Between each side of a transformer's wrapped coil and the earthed outer leg of its core goes an insulator, which must stand 2.5 kV for one minute and work at up to 130 °C. From the leg's inner face, the flange edges of the coil's bobbin are 0.6 mm away, the coil's side 2.9 mm and the core's tongue 22.2 mm; the yokes are 66.6 mm apart, the flanges measure 65.6 mm over their outer faces and 2.3 mm thick at the edge, and 0.5 mm of height must stay free so that the core's joints close. The insulator is placed on the coil first and has to stay there while sharp-edged steel sheets are slid in from both ends to a stack 70.2 mm deep, with 4.5 mm free beyond each face of the stack; we need 20,000 a year.

The flanges leave 66.6 - 65.6 = 1 mm between the yokes, and half of that must stay free, so two layers can be 0.25 mm each. The test then puts 2.5 / 0.25 = 10 kV/mm across the sheet, which polyester film withstands, and the film is rated for 130 °C.

A flat sheet would cover the leg but leave a surface path of only about 5 mm from the coil, round the flange's edge, to the yoke. The liner is therefore a channel, with a 21 mm lip over each flange. The lips also hold it on the bobbin during lacing, and they end 1.2 mm short of the tongue.

At 74.2 mm long, it passes each face of the stack by 2 mm, so it still covers every sheet if it sits a little off centre. The flat outline is cut on a steel-rule die. Both lips are folded hot over a form, because film folded cold springs open.

The part in FreeCAD (millimetres):

```python
"""Window liner."""

import FreeCAD as App
import Part
from FreeCAD import Vector

LEG = 22.2
WINDOW_H = 3 * LEG
PACK_T, PACKS = 2.6, 27  # five sheets a pack, at a stacking factor of 0.96
STACK = PACKS * PACK_T
LINER_L = STACK + 4
LINER_T, LINER_R, LINER_LIP = 0.25, 0.5, 21
WINDOW_PLAY = 0.5  # lets the joints of the core close
BOBBIN_H = WINDOW_H - 2 * LINER_T - WINDOW_PLAY
LINER_H = BOBBIN_H + 2 * LINER_T


def rounded_block(depth, height, radius):
    """Block from the lips towards +y, with its two long edges at the far side rounded."""
    block = Part.makeBox(LINER_L, depth, height, Vector(-LINER_L / 2, -LINER_LIP, -height / 2))
    edges = [
        e for e in block.Edges
        if e.CenterOfMass.y > depth - LINER_LIP - 0.01 and abs(e.CenterOfMass.z) > height / 4
    ]
    return block.makeFillet(radius, edges)


outer = rounded_block(LINER_LIP, LINER_H, LINER_R + LINER_T)
inner = rounded_block(LINER_LIP - LINER_T, BOBBIN_H, LINER_R)
liner = outer.cut(inner)

result = liner
Part.show(result)
```
